- Brings the light of eight small lamps out through the end cap of a drone's arm, and spreads it down and sideways.
- Datum: the inner face of the cap's 1.5 mm front wall; forward is outward.
- Cap: eight 2 mm holes, evenly spaced on a 17 mm circle, the first 22.5° from the axis of symmetry. The room behind is 20.2 mm square, with a 6 mm boss at its centre.
- Lamp board: 3.8 mm behind the datum, one lamp behind each hole. Keep 1.3 mm in front of it free for the lamps.
- The board must seat on the boss, not on this part.
- Lamps flash; outside air up to 45 °C, drizzle.
- 4,800 a year.

Eight separate light pipes would be fiddly to fit, so one ring carries them all, moulded in clear polycarbonate. The ring is 1.2 mm thick, with diameters of 13.2 and 19.4 mm, and clears both the boss and the walls of the room.

Each pipe is 1.7 mm across in its 2 mm hole. That 0.3 mm of play lets all eight enter at once, even if cap and lens shrink differently. The round tips stand 0.85 mm out of the cap and are frosted, to throw light sideways. Behind the ring the pipes widen to about 2.1 mm and stop 1.3 mm short of the board.

Four 1.6 mm feet between the pipes keep the lens forward. They end 0.2 mm short of the board, so it seats on the boss alone and the lens is trapped without being squeezed.

The part in CadQuery (millimetres):

```python
"""Strobe lens. Eight light pipes on a ring, trapped between cap and board. Their frosted round tips stand out of the cap and spread the light down and sideways."""

import cadquery as cq

CAP_T, LAMP_HOLE, LAMP_CIRCLE, LAMPS = 1.5, 2, 17, 8
CAP_BOSS_H = 3.8
PIPE_PLAY = 0.3  # all eight pipes enter at once, though cap and lens shrink apart
LENS_PLAY = 0.2  # under the lens's feet, so that the board seats on the cap's boss alone
LENS_RING, LENS_T, PIPE_D, LAMP_ROOM, LENS_FOOT = (6.6, 9.7), 1.2, LAMP_HOLE - PIPE_PLAY, 1.3, 1.6  # light pipes from the lamps out through the cap's holes

lamps = cq.Workplane("XY").polarArray(LAMP_CIRCLE / 2, 180 / LAMPS, 360, LAMPS)
feet = cq.Workplane("XY").polarArray(sum(LENS_RING) / 2, 0, 360, 4)

lens = (
    cq.Workplane("XY")
    .circle(LENS_RING[1])
    .circle(LENS_RING[0])
    .extrude(-LENS_T)
    .union(lamps.circle(PIPE_D / 2).extrude(CAP_T + PIPE_D / 2))
    .faces(">Z")
    .edges()
    .fillet(PIPE_D / 2 - 0.1)
    .union(lamps.circle(LAMP_HOLE / 2 + 0.1).extrude(LAMP_ROOM - CAP_BOSS_H, taper=1))
    .union(feet.circle(LENS_FOOT / 2).extrude(LENS_PLAY - CAP_BOSS_H, taper=1))
)

result = lens
```
